Each of 1,200 ball screw slides a year has to be closed at the end without a motor, where the base is 125 mm wide up to 48 mm high and the cover above it is 111 wide, with eaves at 81 and a flat crown 58 wide at 87. From the centre plane and the underside, the base offers M6 threads 13 deep at ±49.5, 10 high; a 12 mm thick bearing support, which the plate must draw flush with the base, has M6 threads at ±41, 57 high; and the cover has M3 threads 10 deep at ±47, 79 high. When the carriage runs into its stop the support pushes outwards with an estimated 6 kN, and on half of the slides another plate lies only 13 mm from the base's end.

With 13 mm of room in front of the base, the plate can be 12 thick and nothing may stand out of it. All six heads are therefore sunk: the M6 by 6.5 mm, which leaves 5.5 under the head, and the M3 by 4.

The thickness is there for the stop load. The plate backs the bearing support and passes the push on to the base and the cover, and a thin sheet would bend between the screws. Whether the joint holds 6 kN is to be tested.

The outline follows base and cover with rounded corners, and stands 0.5 mm proud of the cover's sides. It is milled from 6061 plate in two set-ups and anodised. The outer edge has a 0.5 mm chamfer; the inner face stays flat, because it sets the support flush.

The part in build123d (millimetres):

```python
"""End plate."""

import math
from build123d import *

CLEAR = {3: 3.4, 4: 4.5, 5: 5.5, 6: 6.6}
CBORE = {3: 6, 4: 7.5, 6: 11}
M6_SINK = 6.5  # depth of an M6 counterbore
BREAK = 0.5  # chamfer on the outer face's edge
WIDTH = 125
WALL_EDGE, WALL_TOP = 48, 53.5  # the outline slopes in between these heights, as the base's sides do
HEIGHT, CROWN_X = 87, 29
COVER_EAVES = 81
PORT_X, PORT_Z = 47, 79  # M3 screw ports
PLATE = 12
PLATE_X = 56  # half width beside the cover
LOW_SCREWS, HIGH_SCREWS = (49.5, 10), (41, 57)  # M6, into the base and into the bearing support
PORT_SINK = 4
FORE = (0, -1, 0)
AFT = (0, 1, 0)
SIDES = (-1, 1)


def mirrored(half):
    return half + [(-x, z, r) for x, z, r in reversed(half)]


def plate_outline():
    return mirrored([(WIDTH / 2, 0, 2), (WIDTH / 2, WALL_EDGE, 3), (PLATE_X, WALL_TOP, 9), (PLATE_X, COVER_EAVES, 3), (CROWN_X, HEIGHT, 10)])


def outline(corners):
    """A sketch through the corners, each rounded to its radius."""
    with BuildSketch(mode=Mode.PRIVATE) as sketch:
        Polygon(*[corner[:2] for corner in corners], align=None)
        for radius in sorted({r for _, _, r in corners if r}):
            spots = [corner[:2] for corner in corners if corner[2] == radius]
            fillet([v for v in sketch.vertices() if any(math.dist((v.X, v.Y), spot) < 1e-6 for spot in spots)], radius)
    return sketch.sketch


def pair(x, y, z):
    return [(s * x, y, z) for s in SIDES]


def face_holes(place, y):
    return pair(place[0], y, place[1])


def plate_holes(y):
    return face_holes(LOW_SCREWS, y) + face_holes(HIGH_SCREWS, y)


def facing(places, out):
    return Locations(*[Plane(place, z_dir=out).location for place in places])


def counterbored(places, out, m, sink, depth):
    with facing(places, out):
        CounterBoreHole(CLEAR[m] / 2, CBORE[m] / 2, sink, depth)


with BuildPart() as part:
    extrude(Plane.XZ * outline(plate_outline()), amount=PLATE, dir=AFT)
    chamfer(part.faces().sort_by(Axis.Y)[0].edges(), BREAK)
    counterbored(plate_holes(0), FORE, 6, M6_SINK, PLATE)
    counterbored(pair(PORT_X, 0, PORT_Z), FORE, 3, PORT_SINK, PLATE)

result = part.part
```
